This is the fixed internal gear of a planetary gearbox with a ratio of 57:11, and it has to be the middle of the housing too.

Zero is its rear face; a plate lies there and a cover at 14 mm. Each has a round spigot, 24.98 mm across and 0.8 high, that must centre in this part. Four M2.5 screws on a 29.5 mm circle run through from cover to plate.

The sun has 11 teeth. Three planets of 17 teeth, module 0.5, 20 degrees, shifted by 0.2, turn on a 7.25 mm radius between 1.1 and 8.1. A loose washer, 24.8 mm across, lies on the rear spigot from 0.8 to 1.1 and must not escape. The carrier, 21.6 mm across, turns from 8.5 to 13.5.

The gear takes 3.2 N m in a knock. Backlash with the planets: 0.09 mm. It holds grease, indoors, inside a 43 mm square pocket. 30,000 a year.

Cutting internal teeth one ring at a time would be slow at 30,000 a year. Pressing and sintering forms all the teeth at once, and steel hardened afterwards suits both gear and housing.

The ratio 1 + z / 11 = 57 / 11 gives 46 teeth. With the planets' shift of 0.2, they mesh at 0.5 x (46 - 17) / 2 = 7.25 mm, as asked. Each mesh carries 3,200 / (3 x 11.5) = 93 N. The tooth tips lie on 22.4 mm, so the carrier turns inside with 0.4 mm a side.

The teeth run straight through, which suits the press. At each end a 25 mm register, 1.35 deep, takes a spigot with 0.02 play. The rear one also traps the washer under the teeth with 0.25 mm to spare.

The outside is 36 mm. The 2.7 mm screw holes are drilled after sintering, since only 0.9 mm of wall remains between them and the registers. Blackening finishes the outside.

The part in CadQuery (millimetres):

```python
"""Ring gear."""

from math import acos, cos, degrees, pi, radians, sin, tan
import cadquery as cq

LEAD_IN = 0.2
MODULE, PRESSURE_ANGLE, RING_ADDENDUM, DEDENDUM, BACKLASH = 0.5, 20, 0.8, 1.25, 0.09
RING_TEETH = 46
PLANET_SHIFT = 0.2
BARREL_D = 36
RING_L = 14
SPIGOT_D = 25
REGISTER_DEPTH = 1.35
CASE_PCD = 29.5
CASE_CLEAR = 2.7


def polar(r, angle):
    return r * cos(radians(angle)), r * sin(radians(angle))


CASE_HOLES = [polar(CASE_PCD / 2, a) for a in range(0, 360, 90)]


def gear_outline(teeth, shift, addendum, dedendum, thinning):
    """Involute spur teeth with round roots, the first tooth on +x."""
    alpha, pitch_r = radians(PRESSURE_ANGLE), MODULE * teeth / 2
    base_r = pitch_r * cos(alpha)
    tip_r, root_r = pitch_r + MODULE * (shift + addendum), pitch_r + MODULE * (shift - dedendum)
    foot_r, step = max(base_r, root_r), 360 / teeth
    at_base = (pi / 2 + 2 * shift * tan(alpha) - thinning / MODULE) / teeth + tan(alpha) - alpha
    radii = [foot_r + (tip_r - foot_r) * (i / 4) ** 1.5 for i in range(5)]
    flank = [(r, degrees(at_base - tan(acos(base_r / r)) + acos(base_r / r))) for r in radii]
    tooth = [*[(r, -half) for r, half in flank], (tip_r, 0), *flank[::-1], (root_r, step / 2), (foot_r, step - flank[0][1])]
    outline = cq.Workplane("XY").moveTo(*polar(*tooth[0]))
    for middle in (i * step for i in range(teeth)):
        points = [polar(r, middle + angle) for r, angle in tooth]
        for i in range(0, len(points) - 1, 2):
            outline = outline.threePointArc(points[i + 1], points[i + 2])
    return outline.close()


def ring_tooth_spaces():
    return gear_outline(RING_TEETH, PLANET_SHIFT, DEDENDUM, RING_ADDENDUM, -BACKLASH / 2)


ring = cq.Workplane("XY").circle(BARREL_D / 2).extrude(RING_L).cut(ring_tooth_spaces().extrude(RING_L))

for z in (0, RING_L - REGISTER_DEPTH):  # registers for the spigots
    ring = ring.cut(cq.Workplane("XY", origin=(0, 0, z)).circle(SPIGOT_D / 2).extrude(REGISTER_DEPTH))
ring = ring.faces("<Z or >Z").edges(cq.selectors.RadiusNthSelector(0)).chamfer(LEAD_IN / 2)

result = (
    ring.faces(">Z")
    .workplane(origin=(0, 0, RING_L))
    .pushPoints(CASE_HOLES)
    .hole(CASE_CLEAR)
)
```
